A robot's hollow plastic head needs a stiff support on top of its neck.

Datum: the neck's flat top, at the body's axis; the face looks toward −y.

- Neck: four 4.5 mm holes at (±30, ±10), with M4 threads in a steel plate below, and a 28 mm cable hole in the middle.
- Face: two ribs with M4 inserts at x = ±26, one rib 41 and the other 185 above the neck. Their flat backs lie at y = −27. Screws come from behind, with the head open.
- Cables from the neck run forward to the eyes about 104 above it, 12 to either side of the middle.
- Load: the head weighs 2 kg, and a guest may push its face with 100 N halfway between the ribs.
- Dry indoor air, hidden from view. Yearly need: 100.

The bracket joins a level face to an upright one, so one bend in a plate is enough: 5 mm aluminium 5052, laser cut, 76 wide, with an inside radius of 7.5.

The foot has four 4.5 mm holes and a 28 mm hole for the cables. The upright's front lies at y = −27 against both ribs and ends at 193, just above the upper screws.

A window of 44 × 114 lets the eye cables through and leaves a leg 16 wide on each side. The weakest place is the foot at its front screws, where the holes leave 47 of its width. Each rib passes on half of the 100 N: 50 × (185 + 41) / (47 × 5² / 6) = 58 MPa, under a third of what the alloy bears.

Holes close to the bend would be pulled out of shape, so those are drilled after bending. The part stays bare, as it is dry and out of sight.

The model, in CadQuery:

```python
"""Head bracket."""

import cadquery as cq

NECK_TOP = 1240
SPREADER_H = 16
HEAD_Z = 1353
HEAD_RIB_Z = 72
FACE_SCREW_X, BRACKET_Y = 26, -27
CAP_SCREWS = [(sx * 30, sy * 10) for sx in (-1, 1) for sy in (-1, 1)]
BRACKET_T, BRACKET_BEND, BRACKET_W = 5, 7.5, 76  # head bracket
TRUNK_HOLE = 28
CLEAR = {3: 3.4, 4: 4.5, 5: 5.5, 6: 6.6, 8: 9}

t, middle = BRACKET_T, HEAD_Z - NECK_TOP
top = middle + HEAD_RIB_Z + SPREADER_H / 2
inside, outside = BRACKET_BEND, BRACKET_BEND + t  # bend radii

window = (
    cq.Workplane("XZ", origin=(0, 0, middle))
    .rect(BRACKET_W - 32, 2 * HEAD_RIB_Z - 30)
    .extrude(40)
    .edges("|Y")
    .fillet(10)
)
face_screws = (
    cq.Workplane("XZ", origin=(0, 0, middle))
    .rarray(2 * FACE_SCREW_X, 2 * HEAD_RIB_Z, 2, 2)
    .circle(CLEAR[4] / 2)
    .extrude(40)
)
cap_screws = cq.Workplane("XY").pushPoints(CAP_SCREWS).circle(CLEAR[4] / 2).extrude(t)
trunk_hole = cq.Workplane("XY").circle(TRUNK_HOLE / 2).extrude(t)

bracket = (
    cq.Workplane("YZ")
    .moveTo(24, 0)
    .lineTo(BRACKET_Y + outside, 0)
    .tangentArcPoint((BRACKET_Y, outside), relative=False)
    .lineTo(BRACKET_Y, top)
    .lineTo(BRACKET_Y + t, top)
    .lineTo(BRACKET_Y + t, t + inside)
    .tangentArcPoint((BRACKET_Y + t + inside, t), relative=False)
    .lineTo(24, t)
    .close()
    .extrude(BRACKET_W / 2, both=True)
    .cut(window)
    .cut(cap_screws)
    .cut(trunk_hole)
    .cut(face_screws)
)

result = bracket
```
